A gear train in the hand of a food-handling robot runs in oil, and this part closes it. Heights count outward from the housing's machined face.

- The face is 205 × 139 mm. Along its middle line lie three gear axes at 0, 54 and 108, starting 62 mm from one end.
- The gears are 58 mm across and stand up to 7. On the first and last, a washer 22 mm across reaches 10 and a screw head 10 mm across reaches 16.
- The housing has six M5 threads, at −39, 39 and 120 along the line, and 50, 58 and 50 mm to each side of it.
- Two 8.5 mm holes come through the housing's face at 44 along the line, 49 mm to each side. They are open to the outside, so the cover must close them too.
- A 1 mm gasket lies between.
- Water jets hit it every shift, and the hand goes into narrow openings, so it should stand out as little as possible.
- 500 a year.

Only two screw heads stand high, and both lie on the middle line. So the cover is shaped like a low roof: 26 mm high along its ridge and about 14 at the long edges. A flat lid would carry the full height out to the corners.

Inside, the room is 11 mm deep, 4 mm above the gears before the gasket adds its share. Two round pockets go on to 17.5 mm over the washers and screw heads. The ridge still leaves 8 mm of metal above them.

It is sand cast in A356, since the roof, room and pockets all draw straight from the mould. The outer wall and the room's wall lean 2°, so that cover and room narrow away from the sealing face; upright walls would tear the sand. The room is narrowest at its rounded floor, but the gears end 4 mm short of that, where 1.6 mm is left beside the last one. Only the sealing face, the screw seats and the holes are cut.

The screw heads sit in 10 mm counterbores with 8 mm of metal under them. They end up below the surface, where they catch nothing on the way into an opening. The outer edges are rounded 5 mm, so that paint holds and water runs off.

CAD program (build123d, mm):

```python
"""Side cover. x runs along the middle line from the first gear axis, and z across it.

The sealing face is at y = -80, and outward is -y.
"""

import math
from collections import namedtuple
from functools import cache
from build123d import *

X = Vector(1, 0, 0)
Y = Vector(0, 1, 0)
STOCK = 2
DRAFT = math.tan(math.radians(2))  # how far a cast wall leans in, per mm of height
LEAD_IN = 0.5  # chamfer on seats and shaft ends
SEAL_LEAD = 1.2  # on the radius, at 30 degrees, where an O-ring enters a bore
CLEAR = {3: 3.4, 4: 4.5, 5: 5.5, 6: 6.6, 8: 9, 10: 11, 12: 13.5, 16: 17.5, 20: 22, 24: 26}
Seat = namedtuple("Seat", "at axis d high hole kind span", defaults=(0, "face", None))
Hole = namedtuple("Hole", "at along d depth pitch reamed", defaults=(0, False))
Gear = namedtuple("Gear", "module teeth start end")


def facing(at, z, x=None):
    """A place whose z points along z."""
    z = Vector(z).normalized()
    return Location(Plane(Vector(at), x_dir=x or (Y if abs(z.X) > 0.9 else X - z * z.X), z_dir=z))


def rod(r, a, b):
    a, b = Vector(a), Vector(b)
    return Solid.make_cylinder(r, (b - a).length, Plane(facing(a, b - a)))


def outline(corners, place=Location()):
    """A closed outline through corners (u, v) or (u, v, radius), in the x-y plane of a place."""
    points, spans = [Vector(c[0], c[1]) for c in corners], []
    for k, p in enumerate(points):
        r = corners[k][2] if len(corners[k]) > 2 else 0
        a, b = (points[k - 1] - p).normalized(), (points[(k + 1) % len(points)] - p).normalized()
        half = math.radians(a.get_angle(b)) / 2
        spans.append((p + a * (r / math.tan(half)), p + (a + b).normalized() * (r / math.sin(half) - r), p + b * (r / math.tan(half))) if r else (p,))
    edges = []
    for span, following in zip(spans, spans[1:] + spans[:1]):
        edges += [Edge.make_three_point_arc(*span)] if len(span) > 1 else []
        edges += [Edge.make_line(span[-1], following[0])] if (span[-1] - following[0]).length > 1e-6 else []
    return Wire(edges).moved(place)


def rectangle(u0, u1, v0, v1, r=0):
    return [(u0, v0, r), (u1, v0, r), (u1, v1, r), (u0, v1, r)]


def prism(corners, place, high):
    return Solid.extrude(Face(outline(corners, place)), Plane(place).z_dir * high)


def spun(corners, place=Location()):
    """The solid of a half section (r, z), turned about the z of a place."""
    return Solid.revolve(Face(outline(corners, place * Rot(90, 0, 0))), 360, Axis(place.position, Plane(place).z_dir))


def side_view(y):
    """The plane at y in which (u, v) are x and z; it faces -y."""
    return facing((0, y, 0), -Y, X)


def inset(corners, d):
    """The corners (u, v, radius) of a convex outline, moved in by d all round."""
    out = []
    for k, (u, v, r) in enumerate(corners):
        p = Vector(u, v)
        a, b = [(Vector(c[0], c[1]) - p).normalized() for c in (corners[k - 1], corners[(k + 1) % len(corners)])]
        moved = p + (a + b) * (d / math.sin(math.radians(a.get_angle(b))))
        out.append((moved.X, moved.Y, r - d))
    return out


def drafted(corners, y, high, true):
    """A prism from y outward that narrows by the draft; it has the size of its corners at y = true."""
    return Solid.make_loft([outline(inset(corners, (true - end) * DRAFT), side_view(end)) for end in (y, y - high)])


def oblong(at, axis, d, high, span=None):
    if not span:
        return rod(d / 2, at, Vector(at) + axis * high)
    half = Vector(span).length / 2 + d / 2
    return prism(rectangle(-half, half, -d / 2, d / 2, d / 2), facing(at, axis, Vector(span).normalized()), high)


def lead_in(kind):
    """How wide and how deep the chamfer of a seat is."""
    return (SEAL_LEAD, SEAL_LEAD * math.sqrt(3)) if kind == "seal" else (LEAD_IN, LEAD_IN)


def milled(seats):
    cuts = []
    for s in seats:
        r, top, (wide, deep) = s.d / 2, s.high + STOCK + 1, lead_in(s.kind)
        mouth = [(0, 0), (r, 0), (r, s.high - deep), (r + wide, s.high), (r + wide, top), (0, top)]
        cuts.append(spun(mouth, facing(s.at, s.axis)) if s.kind in ("fit", "seal") else oblong(s.at, s.axis, s.d, top, s.span))
    return cuts


def plain(points, along, d, depth, reamed=False):
    return [Hole(Vector(p), along, d, depth, 0, reamed) for p in points]


def tap_drill(hole):
    return round(hole.d - hole.pitch + 0.01, 1) if hole.d <= 13 else round((hole.d - hole.pitch) * 4) / 4


def drilled(holes):
    cuts = []
    for h in holes:
        r, core, end = h.d / 2, tap_drill(h) / 2, h.depth + 3 * h.pitch
        section = [(0, -0.1), (r, -0.1), (r, h.depth), (core, h.depth), (core, end), (0, end + 0.6 * core)] if h.pitch else [(0, -0.1), (r, -0.1), (r, end), (0, end + 0.6 * r)]
        cuts.append(spun(section, facing(h.at, h.along)))
    return cuts


def on(place, points, z=0):
    return [(place * Pos(u, v, z)).position for u, v in points]


SIDE_GEAR = Gear(2, 27, 73, 87)
SIDE_STEP = SIDE_GEAR.module * SIDE_GEAR.teeth  # from one gear axis to the next
NEAR = side_view(0)  # z along the first gear's axis, outward
COVER_FACE = -80
COVER_OUTLINE = [(-62, -60, 32), (20, -72, 400), (143, -62, 22), (143, 62, 22), (20, 72, 400), (-62, 60, 32)]
COVER_SCREWS = [(x, way * z) for x, z in ((-39, 50), (39, 58), (120, 50)) for way in (1, -1)]
COVER_RIDGE, COVER_EDGE, COVER_SEAT = -106, -93, -88
COVER_SEATS = [Seat((42, COVER_FACE, 0), Y, 170, 1, 0, "face", X * 130), *[Seat(p, -Y, 10, 10, 0, "bore") for p in on(side_view(COVER_SEAT), COVER_SCREWS)]]
COVER_HOLES = plain(on(side_view(COVER_FACE), COVER_SCREWS), -Y, CLEAR[5], COVER_FACE - COVER_SEAT)


@cache
def cover_casting():
    roof = prism([(-70, -90), (COVER_EDGE + 3, -90), (COVER_RIDGE, 0, 12), (COVER_EDGE + 3, 90), (-70, 90)], facing((-80, 0, 0), X, Y), 240)
    with BuildPart() as cover:
        add(drafted(COVER_OUTLINE, COVER_FACE + STOCK, 40, COVER_FACE))
        add(roof, mode=Mode.INTERSECT)
        fillet([e for e in cover.edges() if max((e @ 0).Y, (e @ 1).Y) < COVER_FACE - 5 and e.length < 190], 5)
        room = drafted(rectangle(-33, 2 * SIDE_STEP + 30.5, -33, 33, 31), COVER_FACE + 5, 16, COVER_FACE - 11)  # true at its floor, to clear the last gear
        add(room.fillet(2.5, room.edges().group_by(Axis.Y)[0]), mode=Mode.SUBTRACT)
        add([spun([(0, 85), (17, 85), (14, 97.5, 3), (0, 97.5)], Pos(x, 0, 0) * NEAR) for x in (0, 2 * SIDE_STEP)], mode=Mode.SUBTRACT)  # over the side gears' screws
    return cover.part


casting = cover_casting()
seats = COVER_SEATS
holes = COVER_HOLES

with BuildPart() as piece:
    add(casting)
    add(milled(seats), mode=Mode.SUBTRACT)
    add(drilled(holes), mode=Mode.SUBTRACT)

result = piece.part
```
